Cover for the charging module of a classroom vehicle. Pupils should see the electronics at work. Datum: module's middle, z = 0 at the tray's rim, which measures 30 x 60 mm with 2 mm corners.

- The board's top is at z = 0.7 mm. Two 2.2 mm tapping screws with 4.2 mm heads, at (0, 21.25) and (0, -19), pass through cover and board into the tray.
- Four plug sockets, 3.6 mm in diameter, are soldered to the board at x = ±10, y = 17.5 and 25. They end at z = 6.3 mm. Plugging must not strain the solder sideways.
- A ribbon plug, 6.1 x 12.2 mm, seats at z = 3.2 mm at (-6.5, -3). Its key, 3.7 mm wide and 0.8 mm high, faces +x. The pins below reach up to z = 9.2 mm and have no key, yet the plug must not go in reversed.
- Two 1.1 mm leads leave at the left, 2.8 mm apart around y = -18, and need strain relief.
- The board gives off about 1.25 W.
- 1,000 a year.

Pupils should see inside, and the cover gets knocked, so it is clear polycarbonate from a polished mould. Every opening faces up or down to the rim, which lets the mould work without slides.

The top lies at 6.5 mm, just above the sockets. Bosses reach down to the board around each socket, with 3.9 mm holes, so the 3.6 mm sockets stand free and the lid does not push on their solder joints. A plug that is pushed sideways still would: in a bare hole, its socket can lean 0.15 mm on its solder before the boss stops it. Tighter holes would still leave some play, and would push on a socket that stands out of line. Instead, a ring of epoxy that suits polycarbonate goes round each socket just before the lid is screwed on. It fills the gap and sets while the solder is at rest, so the boss takes the push at once. Lid and board then come off the tray as one.

Two columns carry the screws. The heads sink to 2.3 mm, and the columns press the board down.

The lid itself has to key the ribbon plug. It is sunk there, and a collar with a slot for the key guides the plug's lowest 6.3 mm. The collar is 5.6 mm high and stands 3 mm above the lid, since it also has to keep a reversed plug off the pins. If it were 2.3 mm high and ended at 6.2 mm, within the lid's height, the plug would slide 3 mm onto them before its key landed on the collar, and could make contact. Its top at 9.5 mm stops the key before the plug reaches the pins.

At the left rim two slots, 1.0 mm wide at the middle of the leads, pinch the 1.1 mm leads. Four 3.6 mm holes let warm air out and the lamps' light through. The walls are 1.4 mm.

CAD program (CadQuery, mm):

```python
"""Charger lid."""

import math
import cadquery as cq

DRAFT, SHUT_OFF = 0.6, 3.5
SOCKET_L = 5.6
SOCKET_ROOM = 3.9
BOARD_T = 1.6
SCREW_HOLE = 2.5
WIRE_D = 1.1
WIRE_SLOT = 1
EXT_W = 12.2
EXT_H = 6.1
EXT_KEY_W = 3.7
EXT_KEY_H = 0.8
EXT_PLAY = 0.15
CHG_W = 30
CHG_L = 60
CHG_HIGH = 6.5
CHG_WALL = 1.4
CHG_BOARD_Z = -0.9
CHG_SOCKETS = [(x, y) for x in (-10, 10) for y in (17.5, 25)]
CHG_SCREWS = [(0, 21.25), (0, -19)]
CHG_HEAD_Z = 2.3
RIBBON_AT = (-6.5, -3)
BATTERY_WAY_Y = -18
BATTERY_WAY_Z = 2.8
BATTERY_PAD_PITCH = 2.8
CHG_LAMPS = [(10, 4), (10, -3.5), (-9, -24), (6, -12)]
WELL_END, WELL_L, WELL_R, WELL_FLOOR, WELL_WALL, WELL_COLLAR = 0.4, 20, 4, 3.9, 1.2, 5.6  # the lid is sunk round the ribbon plug, and the collar ends above the pins


def rods(places, z, d, height, end_d):
    """Cones that start at the level z, and go upward or downward."""
    cone = cq.Solid.makeCone(d / 2, end_d / 2, abs(height), cq.Vector(0, 0, z), cq.Vector(0, 0, math.copysign(1, height)))
    return cq.Workplane("XY").pushPoints(places).eachpoint(lambda loc: cone.moved(loc))


def drafted(width, length, radius, z, height, draft=DRAFT):
    """A rounded box that narrows from the level z over height, upward or downward."""
    body = (
        cq.Workplane("XY")
        .sketch().rect(width, length).vertices().fillet(radius).finalize()
        .extrude(abs(height), taper=draft)
    )
    if height < 0:
        body = body.mirror("XY")
    return body.translate((0, 0, z))


def notch(x, y, floor):
    """A window that is open to the seam at z = 0. Its sides lean, since the mould's halves shut on each other there."""
    width, length = abs(x[1] - x[0]), abs(y[1] - y[0])
    wider = 2 * abs(floor) * math.tan(math.radians(SHUT_OFF))
    return (
        cq.Workplane("XY", origin=(sum(x) / 2, sum(y) / 2, 0))
        .rect(width + wider, length + wider)
        .workplane(offset=floor)
        .rect(width, length)
        .loft(ruled=True)
    )


def ribbon_well(wall=0):
    """The sunk part of the lid, open to its left side; with a wall, the plastic round it."""
    depth = CHG_HIGH - WELL_FLOOR + wall
    return drafted(CHG_W + 2 * wall, WELL_L + 2 * wall, WELL_R + wall, CHG_HIGH, -depth, 2).translate((WELL_END - CHG_W / 2, RIBBON_AT[1], 0))


def ribbon_outline(wall):
    """The outline of the ribbon plug and its key, with a wall round it."""
    more = EXT_PLAY + wall
    x, y = EXT_H / 2 + more, EXT_W / 2 + more
    key_x, key_y = x + EXT_KEY_H, EXT_KEY_W / 2 + more
    return [(-x, -y), (x, -y), (x, -key_y), (key_x, -key_y), (key_x, key_y), (x, key_y), (x, y), (-x, y)]


def ribbon_collar():
    return (
        cq.Workplane("XY", origin=(*RIBBON_AT, WELL_FLOOR))
        .polyline(ribbon_outline(WELL_WALL)).close()
        .extrude(WELL_COLLAR, taper=DRAFT)
    )


def ribbon_way():
    """The hole for the plug, which widens upward."""
    height = WELL_WALL + WELL_COLLAR
    return (
        cq.Workplane("XY", origin=(*RIBBON_AT, WELL_FLOOR - WELL_WALL))
        .polyline(ribbon_outline(0)).close()
        .workplane(offset=height)
        .polyline(ribbon_outline(height * math.tan(math.radians(DRAFT)))).close()
        .loft(ruled=True)
    )


board_top, ceiling = CHG_BOARD_Z + BOARD_T, CHG_HIGH - CHG_WALL

lid = drafted(CHG_W, CHG_L, 2, 0, CHG_HIGH).faces(">Z").edges().fillet(0.8)
room = drafted(CHG_W - 2 * CHG_WALL, CHG_L - 2 * CHG_WALL, max(2 - CHG_WALL, 0.6), 0, ceiling)
lid = lid.cut(room.cut(ribbon_well(WELL_WALL))).cut(ribbon_well())
lid = lid.union(ribbon_collar()).cut(ribbon_way())

# socket and screw bosses
lid = (
    lid.union(rods(CHG_SOCKETS, ceiling, 6.2, board_top - ceiling, 6))
    .union(rods(CHG_SCREWS, ceiling, 7, CHG_HEAD_Z - ceiling, 6.8))
    .union(rods(CHG_SCREWS, CHG_HEAD_Z, 6.8, board_top - CHG_HEAD_Z, 5.2))
)
lid = lid.cut(cq.Workplane("XY", origin=(0, 0, board_top)).pushPoints(CHG_SCREWS).circle(SCREW_HOLE / 2).extrude(CHG_HIGH))

# The screw heads sit in these.
lid = lid.cut(rods(CHG_SCREWS, CHG_HEAD_Z, 4.6, CHG_HIGH - CHG_HEAD_Z, 4.8))

# The sockets are soldered to their board, and stand free in these until epoxy fills the gap.
lid = lid.cut(rods(CHG_SOCKETS, CHG_HIGH, SOCKET_ROOM, -(SOCKET_L + 1), SOCKET_ROOM + 0.14))

# the lamps shine and the air leaves here
lid = lid.cut(cq.Workplane("XY", origin=(0, 0, ceiling)).pushPoints(CHG_LAMPS).circle(1.8).extrude(CHG_WALL))

# battery comb
wall, half = (-CHG_W / 2 - 1, -CHG_W / 2 + CHG_WALL + 0.3), WIRE_SLOT / 2 - 0.03
for side in (-1, 1):
    y = BATTERY_WAY_Y + side * BATTERY_PAD_PITCH / 2
    lid = lid.cut(notch(wall, (y - half, y + half), BATTERY_WAY_Z + WIRE_D / 2))

result = lid
```
